This part closes the back of a field vehicle's generator housing below its lid, and the crew takes it off to service the engine. Take the middle of the lower cross tube's top as the datum. The opening runs to a beam's underside at 498 mm height, and to upright tubes whose inner faces are at ±690 mm. Tabs with M6 threads stand just inside, at heights 32 mm (x = -350 and 580) and 466 mm (x = ±580). A recessed control console of 2 mm sheet fills the lower left corner, out to x = -411 and up to 252 mm; its walls end 31 mm inside the tabs' outer faces, and its controls must stay in reach. Two bow handles with M6 threads 160 mm apart go on the outside. Rain and dust; five a year.

One person has to lift it off in the field, so weight comes first. Cut from 2 mm 5052 aluminium, the panel weighs about 3.3 kg; steel would be nearly three times that.

It is a flat laser cutting, 1,374 x 492 mm, with 3 mm of gap to the tubes and the beam so that a slightly skewed welded frame does not bind it. The lower left corner is cut away for the console. The edges of the cut-out line up with the inside of the console's walls and leave the controls open. The 31 mm gap behind is not sealed, so spray can enter there.

Four 8 mm holes take M6 screws into the tabs, with 2 mm of play for the tabs' welding errors. Two upright pairs of 6.6 mm holes, 514 mm apart, hold the handles at a comfortable two-handed width. The edges are not folded, so the sheet may drum when the engine runs; that is to be tested. It is powder coated.

The model, in CadQuery:

```python
"""Rear panel, seen from outside: x to the right, y up. Its origin lies 57.5 mm below the datum, in the middle of the sheet's thickness."""

import cadquery as cq

DECK_Z = 1390
CAGE_X = 710
MAIN = (40, 2)
LIGHT = (25, 2)
MAIN_R = MAIN[0] / 2
REAR_BEAM, REAR_BEAM_Z, SILL_Z = (30, 80, 2), 1986, 1435
BEARER = (50, 30, 3)
FLOOR_T, SKIN = 3, 2
FLOOR_Z = DECK_Z + BEARER[1] / 2 + FLOOR_T  # its upper face
PANEL_INSET = MAIN_R + 3
PANEL_X = CAGE_X - PANEL_INSET
TAB_HOLE = 32
REAR_TABS = [((x, REAR_BEAM_Z - REAR_BEAM[1] / 2), (0, -1)) for x in (-580, 580)] + [((x, SILL_Z + LIGHT[0] / 2), (0, 1)) for x in (-350, 580)]
HANDLE_X, HANDLE_Z, HANDLE_L = 257, 1560, 160
CONSOLE_X = -548
CONSOLE_W = 274
CONSOLE_H = 292
CLEAR = {3: 3.4, 4: 4.5, 5: 5.5, 6: 6.6, 8: 9, 10: 11, 12: 13.5}
PLAY_HOLE = 8


def pierce(body, points, d, t=30):
    """Holes through a plate or a floor that lies at z = 0."""
    return body.cut(cq.Workplane("XY").pushPoints(points).circle(d / 2).extrude(t / 2, both=True))


def plate(corners, t, r=3):
    """A flat plate with rounded corners, lying evenly about z = 0."""
    piece = cq.Workplane("XY").polyline(corners).close().extrude(t / 2, both=True)
    return piece.edges("|Z").fillet(r) if r else piece


def tab_holes(tabs):
    return [(u + du * TAB_HOLE, v + dv * TAB_HOLE) for (u, v), (du, dv) in tabs]


HANDLE_SCREWS = [(side * HANDLE_X, HANDLE_Z + z) for side in (-1, 1) for z in (-HANDLE_L / 2, HANDLE_L / 2)]

low, high = SILL_Z + LIGHT[0] / 2 + 3 - DECK_Z, REAR_BEAM_Z - REAR_BEAM[1] / 2 - 3 - DECK_Z
recess_x, recess_z = CONSOLE_X + CONSOLE_W / 2 - SKIN, FLOOR_Z + CONSOLE_H - SKIN - DECK_Z
panel = plate([(recess_x, low), (PANEL_X, low), (PANEL_X, high), (-PANEL_X, high), (-PANEL_X, recess_z), (recess_x, recess_z)], SKIN, 5)
panel = pierce(panel, [(x, z - DECK_Z) for x, z in tab_holes(REAR_TABS)], PLAY_HOLE)
panel = pierce(panel, [(x, z - DECK_Z) for x, z in HANDLE_SCREWS], CLEAR[6])

result = panel
```
